- Keeps dust out of, and grease in, a bearing hub at a palletizer's elbow.
- The hub's milled face is about 104 mm across, with an 80 mm bore.
- Inside, a clamped washer of 58 mm diameter turns with the shaft and ends 1 mm below that face. The bearing starts 10 mm below it.
- A levelling rod sweeps across the hub, 9 mm above the face.
- No load beyond knocks.
- It comes off when the bearing is adjusted.
- 120 a year.

The rod sets the height. A 6 mm plate leaves 3 mm under it, but only if nothing stands proud, so four M4 countersunk screws hold it.

They sit on an 89 mm circle, in the ring of metal between bore and hub edge. Their 9 mm countersinks reach 98 mm, hence an outside diameter of 100, which stays within the hub's face.

A spigot of 79.9 mm, 2 mm long, centres the cap in the bore. It is hollowed to 72 mm: a solid one would strike the washer, which stops only 1 mm below the face.

The piece is turned from C45 bar, drilled and countersunk, then blackened, so that no hole is left bare. A bead of flange sealant closes the joint.

The model, in CadQuery:

```python
"""Triangle cap."""

import cadquery as cq

CLEARANCE = {3: 3.4, 4: 4.5, 5: 5.5, 6: 6.6, 8: 9, 10: 11, 12: 13.5, 16: 17.5, 20: 22}

HUB_BEARING_D = 80
CAP = 6
HUB_CAP_D, HUB_CAP_SCREWS_R = 100, 44.5

screw = 4
spigot = 2
chamfer = 0.5

rim = HUB_CAP_D / 2
outside = (HUB_BEARING_D - 0.1) / 2
inside = (HUB_BEARING_D - 8) / 2

# The section as (radius, z), with every standing corner chamfered
section = [
    (0, 0),
    (inside, 0),
    (inside, -spigot + chamfer),
    (inside + chamfer, -spigot),
    (outside - chamfer, -spigot),
    (outside, -spigot + chamfer),
    (outside, 0),
    (rim - chamfer, 0),
    (rim, chamfer),
    (rim, CAP - chamfer),
    (rim - chamfer, CAP),
    (0, CAP),
]

piece = cq.Workplane("XZ").polyline(section).close().revolve(360, (0, 0, 0), (0, 1, 0))

# Holes for ISO 10642 countersunk screws
piece = (
    piece.faces(">Z")
    .workplane(origin=(0, 0, CAP))
    .polarArray(HUB_CAP_SCREWS_R, 45, 360, 4)
    .cskHole(CLEARANCE[screw], 2.24 * screw, 90)
)

result = piece
```
